A syringe pump's carriage has to grip its lead screw under 180 N, or up to 390 N at a stall, and let go when a thumb presses a button. This part does both. It slides front to back in a 12 mm bore across the screw, whose axis is the datum; the carriage's front face is 42 mm before it. The screw is 8 mm over its crests and 6.2 mm at the root, with a 1.5 mm lead, flanks of 3 degrees and grooves 0.75 mm wide at the root. A 6.3 mm rod, parallel to the screw, crosses the bore 30 mm before the axis. A spring of 10 mm outside diameter pushes forward with 20.6 N on the rear end, 10 mm behind the axis. The button has a 7 mm long M5 stud and travels 2 mm. Greased; 1,000 a year.

Brass C360 runs well on a greased steel screw and cuts cleanly, so the body is turned to 11.94 mm, bored and opened across, then threaded.

Only the rear side carries thread. The spring presses that side onto the screw, and pressing moves it away. The teeth cover 41 degrees to each side of the centre. About seven turns engage, up to 0.75 mm deep and with about 3.2 mm² of flank each, so a stall presses with 390 / 22.4 = 17 MPa.

In front of the teeth the opening is 8.6 mm wide and reaches 6.3 mm before the axis. After 2 mm of travel the 8 mm screw stands free with at least 0.3 mm all round.

The rod passes through a slot of 9.8 × 6.8 mm. It allows the travel, and its sides keep the slide from turning.

The nose stands 2 mm out of the carriage, which is the button's travel, and is tapped M5.

The model, in build123d:

```python
"""Nut slide. A half nut: a narrow arc of thread behind the screw, and an opening before it; the front rod passes through the slot.

The origin is on the screw's axis; x runs along the screw and z to the rear."""

import math
from build123d import *

EDGE = 0.4  # broken edges and lead-ins
END_X = 36
PUSHER_X = 103
PUSHER_W = 84
ROD_Y = 30
LEAD = 1.5
ROOT_W = 0.75
THREAD_ANGLE = 6
NUT_BORE, NUT_ROOT_D = 6.5, 8.1  # the screw's crests bear in the nut before the flanks can wedge
NUT_PHASE = (END_X - PUSHER_X + LEAD / 2) % LEAD
SLIDE_D = 11.94
SLIDE_TAIL = 10
RELEASE = 2
ROD_SLOT = (9.8, 6.8)
RELEASE_W, RELEASE_R, TEETH_FROM = 8.6, 1.6, 3  # the opening leaves teeth over 41 degrees to each side
RELEASE_L = TEETH_FROM + RELEASE + RELEASE_W / 2
SLIDE_NOSE = PUSHER_W / 2 + RELEASE


def half_section(*points):
    """The section of the thread's groove, from its (radius, z) points."""
    with BuildSketch(Plane.XZ) as outline:
        Polygon(*points, align=None)
    return outline.sketch


UP = (Align.CENTER, Align.CENTER, Align.MIN)


def thread_groove(root, beyond):
    """One right-hand turn of the trapezoidal groove, from its root's radius to beyond the crest."""
    flare = ROOT_W / 2 + abs(beyond - root) * math.tan(math.radians(THREAD_ANGLE / 2))
    with BuildPart() as turn:
        with BuildLine():
            Helix(LEAD, LEAD, root)
        sweep(half_section((root, -ROOT_W / 2), (beyond, -flare), (beyond, flare), (root, ROOT_W / 2)), is_frenet=True)
    return turn.part


with BuildPart() as slide:
    with Locations((0, 0, -SLIDE_NOSE)):
        Cylinder(SLIDE_D / 2, SLIDE_NOSE + SLIDE_TAIL, align=UP)
    chamfer(slide.edges().filter_by(GeomType.CIRCLE), EDGE)
    turns = math.ceil(SLIDE_D / 2 / LEAD)
    with Locations(*[Plane.YZ.offset(NUT_PHASE + k * LEAD) for k in range(-turns - 2, turns)]):
        add(thread_groove(NUT_ROOT_D / 2, NUT_BORE / 2 - EDGE), mode=Mode.SUBTRACT)
    with BuildSketch(Plane.YZ):
        Circle(NUT_BORE / 2)
        with Locations((0, TEETH_FROM - RELEASE_L / 2)):
            RectangleRounded(RELEASE_W, RELEASE_L, RELEASE_R)
        with Locations((0, -ROD_Y - RELEASE / 2)):
            SlotOverall(*ROD_SLOT, rotation=90)
    extrude(amount=SLIDE_D, both=True, mode=Mode.SUBTRACT)
    with Locations((0, 0, -SLIDE_NOSE)):
        Cylinder(5 / 2, SLIDE_NOSE - ROD_Y - RELEASE / 2, align=UP, mode=Mode.SUBTRACT)

result = slide.part
```
